- The foot of a UV-C lamp column; it joins the column to the base and keeps drips out of the base.
- Datum: tower axis, underside z = 0, 0° at the middle of one side of the octagonal base.
- Below: a flat deck, 110 mm square, with four 6.6 mm holes on a 90 mm circle, at 22.5° and every 90° from there. Bolts come from below.
- Round the deck: sheet skins, 200 mm across flats at the neck. Each side has two M4 nuts, 91 mm from the axis and 20 mm to each side, screwed from above. Bends make them wander by about 0.5 mm. A foam ring stuck under the flange's overhang closes the gaps between the skins' top tabs.
- Above: a 50 mm steel mast on the axis; eight reflectors with M4 screw ports at radius 48.5, every 45° from 0°, screwed from below.
- Eight lamp sockets at radius 72.5, same angles: M14 necks with a flat 6 mm from their centre, facing outward, nuts below. A silicone boot, its foot clamped under the socket, seals each hole.
- Load: 70 N m from the mast. Wet wiping, UV-C. 300 a year.

Everything meets in this one plate, so flatness and hole positions matter most. I cut it by laser from 6 mm 304, which welds to the mast and stands UV-C and disinfectant.

At worst one bolt takes 70 / 0.09 = 780 N. Over the 20 mm from mast to bolt, on roughly 40 mm of plate, that is 65 MPa. Six millimetres also hold six turns of M6, so the deck bolts thread straight into the flange.

The outline is 206 mm across flats. It overhangs the neck by 3 mm, and water drips off outside.

The underside must lie flat on the deck, so the reflector screws are countersunk there. Socket holes are 14.5 mm with a flat, which stops a socket turning while its nut is tightened. The skin screws get 5.5 mm holes for the bends' errors.

Tumbling rounds the edges; the top is brushed afterwards.

CAD program (FreeCAD, mm):

```python
"""Lamp flange."""

import math

import FreeCAD as App
import Part
from FreeCAD import Vector

SIDES = 8
STEP = 360 / SIDES
TAB_SCREW_R, TAB_SCREW_SIDE = 91, 20
FRAME_TURN = STEP / 2  # the deck's bolts stand between the lamp sockets
BOLT_CIRCLE = 90
FLANGE_AF, FLANGE_T, FLANGE_CORNER = 206, 6, 8  # it overhangs the neck, so that what runs down the column drips outside
LAMP_CIRCLE = 145
LAMP_SOCKET_NECK = 14
LAMP_SOCKET_FLAT = 6
PORT_R = 48.5
MAST_D = 50
WELD_PLAY = 0.4
CLEAR = {4: 4.5, 6: 6.6, 12: 12.5}
SINK_D = 9
WIDE_HOLE = 5.5  # for M4 where bends or welds lie between the screws


def turn(angle):
    return App.Rotation(Vector(0, 0, 1), angle)


def octagon(across_flats, corner, height):
    corner_r = across_flats / 2 / math.cos(math.radians(STEP / 2))
    points = [turn(STEP * (k + 0.5)).multVec(Vector(corner_r, 0, 0)) for k in range(SIDES)]
    prism = Part.Face(Part.makePolygon(points + points[:1])).extrude(Vector(0, 0, height))
    upright = [e for e in prism.Edges if e.BoundBox.ZLength > height / 2]
    return prism.makeFillet(corner, upright)


FACETS = [turn(STEP * k) for k in range(SIDES)]  # one turn for each side of the octagon
FRAME_SIDES = [turn(FRAME_TURN + 90 * k) for k in range(4)]
LAMP_PLACES = [App.Placement(f.multVec(Vector(LAMP_CIRCLE / 2, 0, 0)), f) for f in FACETS]
PORT_PLACES = [f.multVec(Vector(PORT_R, 0, 0)) for f in FACETS]
TAB_PLACES = [f.multVec(Vector(x, -TAB_SCREW_R, 0)) for f in FACETS for x in (-TAB_SCREW_SIDE, TAB_SCREW_SIDE)]
BOLT_PLACES = [f.multVec(Vector(BOLT_CIRCLE / 2, 0, 0)) for f in FRAME_SIDES]


def keyed_round(d, flat, height):
    """A round with one flat toward +x, which keeps a lamp socket from turning."""
    return Part.makeCylinder(d / 2, height).cut(Part.makeBox(d, 2 * d, height, Vector(flat, -d, 0)))


flange = octagon(FLANGE_AF, FLANGE_CORNER, FLANGE_T)
cuts = [Part.makeCylinder((MAST_D + WELD_PLAY) / 2, FLANGE_T)]

socket = keyed_round(LAMP_SOCKET_NECK + 0.5, LAMP_SOCKET_FLAT + 0.25, FLANGE_T)
cuts += [socket.transformed(p.toMatrix()) for p in LAMP_PLACES]

cuts += [Part.makeCylinder(WIDE_HOLE / 2, FLANGE_T, p) for p in TAB_PLACES]
cuts += [Part.makeCylinder(3, FLANGE_T, p) for p in BOLT_PLACES]  # M6, for the deck's bolts

# 90 degree countersinks, open at the underside
for p in PORT_PLACES:
    cuts.append(Part.makeCylinder(CLEAR[4] / 2, FLANGE_T, p))
    cuts.append(Part.makeCone(SINK_D / 2, CLEAR[4] / 2, (SINK_D - CLEAR[4]) / 2, p))

result = flange.cut(cuts).removeSplitter()
Part.show(result)
```
